This is the main structural plate of a small four-rotor drone. It carries the motors, the electronics and the posts that hold up the roof. Datum: plate centre, x across, y along.

- Motors at (±53, ±45.8) mm, each on four M2 screws on a 9 or 12 mm circle, with a turning shaft clip under the base that needs a 4.7 mm hole.
- Six M2.5 posts at (±14.6, ±81.4) and (±25.6, 0), each inside a sleeve of the propeller guards, up to 7.5 mm across, that stands on the plate.
- Central boards on 16, 20 and 25.5 mm squares for M2 and 30.5 mm for M3; the 25.5 mm board may also sit turned by 45°.
- 20 mm M2 squares centred at (0, ±43.7).
- Ducts of 42.2 mm radius blow down round each motor axis; block them as little as possible.
- 4 N up at each motor. A landing puts 55 N up on one motor position, with no lasting bend.
- Keep it light. 2,000 a year.

The landing decides the section. I use 3 mm 7075-T6 sheet, drilled and routed in one set-up.

Each motor gets a 17.4 mm pad on two struts, which widen from about 4.5 mm to 6.0 and 5.5 mm at the spine. If the narrower strut took all 55 N, its root would see 55 x 44.1 / (5.5 x 3²/6) = 294 MPa, against about 500 MPa yield. At 2 mm it would pass 600 MPa.

The spine's edge is an arc 44.1 mm from each motor axis, outside the duct. Only the pads, the struts and small ears for the 20 mm squares reach past that arc. Windows between the hole patterns save weight; the webs beside them, about 3 mm wide at the waist, are to be tested in landing.

The 9 and 12 mm motor circles overlap into four figure-of-eight holes, turned 4°. The crotches between each pair of struts have 2.5 mm radii, and the upper outer edge is broken by 0.3 mm.

The model, in CadQuery:

```python
"""Bottom plate."""

from math import cos, hypot, radians, sin
import cadquery as cq

MOTOR_X, MOTOR_Y = 53, 45.8
MOTOR = cq.Vector(MOTOR_X, MOTOR_Y)
END_POST_X, END_POST_Y, MID_POST_X = 14.6, 81.4, 25.6
POSTS = [(-END_POST_X, -END_POST_Y), (END_POST_X, -END_POST_Y), (-MID_POST_X, 0), (MID_POST_X, 0), (-END_POST_X, END_POST_Y), (END_POST_X, END_POST_Y)]
QUADRANTS = [(1, 1), (-1, 1), (-1, -1), (1, -1)]
BOTTOM_T = 3
SCREW_HOLE = 2.7
SPINE_R = 44.1
TIP_X, TIP_Y, VEE_Y = 17.6, 85.6, 82.5
CORNER_R, END_WINDOW_R = 1, 1.3
WINDOW_EDGE_R = SPINE_R + 3.1
END_WINDOW = [(1.5, 62.6), (7.6, 58.8), (9.8, 66), (9.8, 80.3), (1.5, 76.2)]
WAIST_WINDOW = [(1, 43.6), (8, 39.2), (8, 55.2), (1, 59.6)]
LONG_WINDOW = [(1, 24.2), (20, 12.6), (20, 27.5), (1, 39.8)]
PAD_D, PAD_HOLE, PAD_BLEND = 17.4, 4.7, 3
MOTOR_CIRCLES, MOTOR_HOLE, MOTOR_TURN = (9, 12), 2.1, 4  # motor faces: 4 x M2 on 9 or 12 mm
STRUTS = [(142.3, 49, 6.2), (228.6, 48, 5.6)]  # direction from the motor, length, width at the root
STRUT_TIP_W, CROTCH_R, EDGE_BREAK = 4.2, 2.5, 0.3
M2_HOLE, M3_HOLE = 2.1, 3.1
WHOOP_PITCH = 25.5  # this square is drilled twice, the second time turned by 45 degrees
STACKS = [(16, M2_HOLE), (20, M2_HOLE), (WHOOP_PITCH, M2_HOLE), (30.5, M3_HOLE)]  # flight controller squares
BAY_PITCH, BAY_Y, BAY_BOSS_R = 20, 43.7, 2.4  # 20 mm squares for transmitter and receiver
LONG_WINDOW_CUT = [(10.8, 17.8), (21, 10), (21, 27), (16, 27)]  # keeps the window off the 30.5 mm hole
SLEEVE_D = 7.5

BAY_HOLES = [(BAY_PITCH / 2, BAY_Y + way * BAY_PITCH / 2) for way in (-1, 1)]


def polar(length, angle):
    return cq.Vector(length * cos(radians(angle)), length * sin(radians(angle)))


def closed(points):
    return [*points, points[0]]


def strut(angle, length, root):
    """Corners of a straight strip from the motor to the spine."""
    end = MOTOR + polar(length, angle)
    side = polar(0.5, angle + 90)
    points = [MOTOR + side * STRUT_TIP_W, MOTOR - side * STRUT_TIP_W, end - side * root, end + side * root]
    return [(p.x, p.y) for p in points]


def window(points, keep_off=None):
    """A window of the spine; its outer side follows the spine's edge."""
    sketch = cq.Sketch().polygon(closed(points))
    sketch = sketch.push([(MOTOR_X, MOTOR_Y)]).circle(WINDOW_EDGE_R, mode="s").reset()
    if keep_off:
        sketch = sketch.polygon(closed(keep_off), mode="s")
    sketch = sketch.clean().vertices().fillet(CORNER_R).reset()
    return cq.Workplane().placeSketch(sketch).extrude(BOTTOM_T)


def end_window():
    sketch = cq.Sketch().polygon(closed(END_WINDOW)).vertices().fillet(END_WINDOW_R).reset()
    return cq.Workplane().placeSketch(sketch).extrude(BOTTOM_T)


def mirrored(*points):
    """The points of one quadrant, repeated in all four."""
    return [(sx * x, sy * y) for sx, sy in QUADRANTS for x, y in points]


def bottom_holes():
    """(points, diameter) of every group of drilled holes."""
    holes = [(mirrored((side / 2, side / 2)), d) for side, d in STACKS]
    holes += [(mirrored(*BAY_HOLES), M2_HOLE)]
    holes += [(mirrored((MOTOR_X, MOTOR_Y)), PAD_HOLE)]
    for circle in MOTOR_CIRCLES:
        spots = [MOTOR + polar(circle / 2, MOTOR_TURN + 90 * k) for k in range(4)]
        holes += [(mirrored(*[(p.x, p.y) for p in spots]), MOTOR_HOLE)]
    diamond = [polar(hypot(WHOOP_PITCH, WHOOP_PITCH) / 2, 90 * k) for k in range(4)]
    return holes + [([(p.x, p.y) for p in diamond], M2_HOLE), (POSTS, SCREW_HOLE)]


def bottom_quadrant():
    """One quadrant of the outline, without its windows."""
    sketch = (
        cq.Sketch()
        .polygon(closed([(0, 0), (MID_POST_X, 0), (MID_POST_X, MOTOR_Y), (TIP_X, MOTOR_Y), (TIP_X, TIP_Y), (0, VEE_Y)]))
        .push([(MOTOR_X, MOTOR_Y)])
        .circle(SPINE_R, mode="s")
        .circle(PAD_D / 2)
        .reset()
    )
    for angle, length, root in STRUTS:
        sketch = sketch.polygon(closed(strut(angle, length, root)))
    sketch = (
        sketch.push(BAY_HOLES)
        .circle(BAY_BOSS_R)
        .reset()
        .push([(MID_POST_X, 0)])
        .circle(SLEEVE_D / 2)
        .reset()
        .push([(MID_POST_X, -SLEEVE_D)])
        .rect(2 * SLEEVE_D, 2 * SLEEVE_D, mode="s")
        .reset()
        .clean()
    )

    # outer corners of the pad, corners between the struts, and all others off the centre lines
    blend_x = MOTOR_X - PAD_D / 2 + 2
    blends = cq.selectors.BoxSelector((blend_x, 0, -1), (MOTOR_X, TIP_Y, 1))
    upper, lower = [MOTOR + polar(SPINE_R, angle + way * 4) for (angle, _, _), way in zip(STRUTS, (1, -1))]
    crotches = cq.selectors.NearestToPointSelector(upper.toTuple()) + cq.selectors.NearestToPointSelector(lower.toTuple())
    others = cq.selectors.BoxSelector((1, 1, -1), (blend_x, TIP_Y + 1, 1)) - crotches
    return (
        sketch.vertices(others)
        .fillet(CORNER_R)
        .reset()
        .vertices(crotches)
        .fillet(CROTCH_R)
        .reset()
        .vertices(blends)
        .fillet(PAD_BLEND)
        .reset()
    )


# one quadrant, mirrored twice
plate = (
    cq.Workplane()
    .placeSketch(bottom_quadrant())
    .extrude(BOTTOM_T)
    .cut(window(LONG_WINDOW, LONG_WINDOW_CUT))
    .cut(window(WAIST_WINDOW))
    .cut(end_window())
    .mirror("YZ", union=True)
    .mirror("XZ", union=True)
)
plate = plate.edges(
    cq.selectors.NearestToPointSelector((0, VEE_Y, BOTTOM_T / 2))
    + cq.selectors.NearestToPointSelector((0, -VEE_Y, BOTTOM_T / 2))
).fillet(3 * CORNER_R)

rim = plate.faces(">Z").val().outerWire().Edges()
plate = plate.newObject(rim).chamfer(EDGE_BREAK)

for points, d in bottom_holes():
    plate = plate.cut(cq.Workplane().pushPoints(points).circle(d / 2).extrude(BOTTOM_T))

result = plate
```
